A drone with four arms sits in a ball that holds it at five points. Four of these quarter rings link the two. Angles and radii are from the ball's vertical axis.

- Arms every 90°. Each arm's head lies under two meeting ends, between radii 173.5 and 185.5 mm, with M3 screws at radius 179.5, at 0 and ±3.6° from the arm; the middle one falls on the meeting line. Between them stand keys 8 x 3.2 x 1.2 mm.
- Clamps every 72°, one of them midway between two arms. Each has M2 screws 10.4 mm apart at radius 181, a peg between them, and a shoulder against a rim of radius 185.5.
- Estimated bending: 14.5 N m in the ring's plane (3 m/s knock), 7.5 N m out of it (flat 1 m fall).
- Room: 10 mm above and below the mid-plane.
- At most 30 g. All four identical.
- 8,000 a year.

Five clamps over four quarters fall at different places on each. To keep the arcs identical, each has holes for all five possible places, 18° apart.

I mould it solid in 30% glass-filled PA6, about 27 g; the same shape in aluminium would weigh about 54 g. The section is 12 mm wide and 6 mm high. A width of 9 mm would be too weak. In its plane, 14.5 N m would give 14,500/81 = 179 MPa, which is all that the moist material bears in bending. Out of plane, 7.5 N m would give 139 MPa in the plain section and 184 at a 2.2 mm clamp hole, 3% over what the material bears. So the whole ring reaches inward to radius 173.5 mm. At a clamp hole that gives about 112 MPa in its plane and 128 out of it; the material bears 1.4 times the greater. Knock and drop tests decide whether it must grow further.

The 12 mm also make room for the M3 screws at the ends, and two ribs 1.6 mm high stiffen the ends on top. Sockets underneath take the keys with 0.1 mm of play. The end faces each carry half of the middle screw's hole. Sides have 1° of draft.

The model, in CadQuery:

```python
"""Ring arc. A solid quarter of the ring. Its ends drop onto the keys of two arms' heads, and butt under the joint's middle screw.
Four arms meet five clamps, so each arc has holes for all five places of a clamp."""

import math
import cadquery as cq

DRAFT = 1


def turned(radius, angle):
    return radius * math.cos(math.radians(angle)), radius * math.sin(math.radians(angle))


SIDES = 5
RING_R = 185.5
RING_WIDTH = 12  # at 9, a flat fall would overload it at the clamps' holes
RING_HEIGHT = 6
RIB_WIDTH, RIB_INSET, RIB_TAPER = 2.6, 0.2, 10  # ribs deepen a joint beside its screws
ARC_RIB = (1.6, 5.8)
BUTT_GAP_ANGLE, JOINT_SCREW_ANGLE = 0.02, 3.6
KEY_SIZE, KEY_TAPER, KEY_PLAY = (8, 3.2, 1.2), 10, 0.1  # between a joint's screws, where an arc's end bends least
CLAMP_SCREW_R, CLAMP_SCREW_PITCH = 181, 10.4
RING_END_R = RING_R - RING_WIDTH / 2  # to the joints' screws and keys
CLAMP_HOLE_ANGLE = math.degrees(math.asin(CLAMP_SCREW_PITCH / 2 / CLAMP_SCREW_R))
M2_HOLE = 2.2
M3_HOLE = 3.2


def arc_band(outer, inner, start, end, height, taper):
    """A part of a ring about the origin, between two angles, with all its sides tapered."""
    inset = height * math.tan(math.radians(taper))
    ring = (
        cq.Workplane("XZ")
        .polyline([(-outer, 0), (-inner, 0), (-inner - inset, height), (-outer + inset, height)])
        .close()
        .revolve(360, (0, 0, 0), (0, 1, 0))
    )
    sector = (
        cq.Workplane("XY")
        .polyline([(0, 0), turned(2 * outer, start), turned(2 * outer, end)])
        .close()
        .extrude(height, taper=taper)
    )
    return ring.intersect(sector)


def joint_keys(angles, play=0):
    """The keys on an arm's head, or with play their sockets; about the ball's axis, on z = 0."""
    length, width, height = (size + 2 * play for size in KEY_SIZE)
    inset = height * math.tan(math.radians(KEY_TAPER))
    key = (
        cq.Workplane("XY", origin=(RING_END_R, 0, 0))
        .slot2D(length, width)
        .workplane(offset=height)
        .slot2D(length - 2 * inset, width - 2 * inset)
        .loft(ruled=True)
    )
    keys = cq.Workplane("XY")
    for angle in angles:
        keys = keys.add(key.rotate((0, 0, 0), (0, 0, 1), angle))
    return keys.combine()


def joint_ribs(start, end):
    """Two ribs along the edges of a joint, between two angles about the ball's axis."""
    outer_rib, inner_rib = (
        arc_band(outer, outer - RIB_WIDTH, start, end, ARC_RIB[0], RIB_TAPER)
        for outer in (RING_R - RIB_INSET, RING_R - RING_WIDTH + RIB_INSET + RIB_WIDTH)
    )
    return outer_rib.union(inner_rib)


inner, end = RING_R - RING_WIDTH, 45 - BUTT_GAP_ANGLE
arc = arc_band(RING_R, inner, -end, end, RING_HEIGHT / 2, DRAFT).mirror("XY", union=True)

ribs = joint_ribs(45 - ARC_RIB[1], 45 - math.degrees(RIB_INSET / inner)).translate((0, 0, RING_HEIGHT / 2))
arc = arc.union(ribs).union(ribs.mirror("XZ"))

sockets = joint_keys([side * (45 - JOINT_SCREW_ANGLE / 2) for side in (1, -1)], KEY_PLAY)
arc = arc.cut(sockets.translate((0, 0, -RING_HEIGHT / 2)))

clamp_places = [(k - 2) * 90 / SIDES + side * CLAMP_HOLE_ANGLE for k in range(SIDES) for side in (1, 0, -1)]
joint_places = [side * (45 - back) for side in (1, -1) for back in (0, JOINT_SCREW_ANGLE)]
arc = (
    arc.copyWorkplane(cq.Workplane("XY", origin=(0, 0, RING_HEIGHT)))
    .pushPoints([turned(CLAMP_SCREW_R, angle) for angle in clamp_places])
    .hole(M2_HOLE)
    .pushPoints([turned(RING_END_R, angle) for angle in joint_places])
    .hole(M3_HOLE)
)

result = arc
```
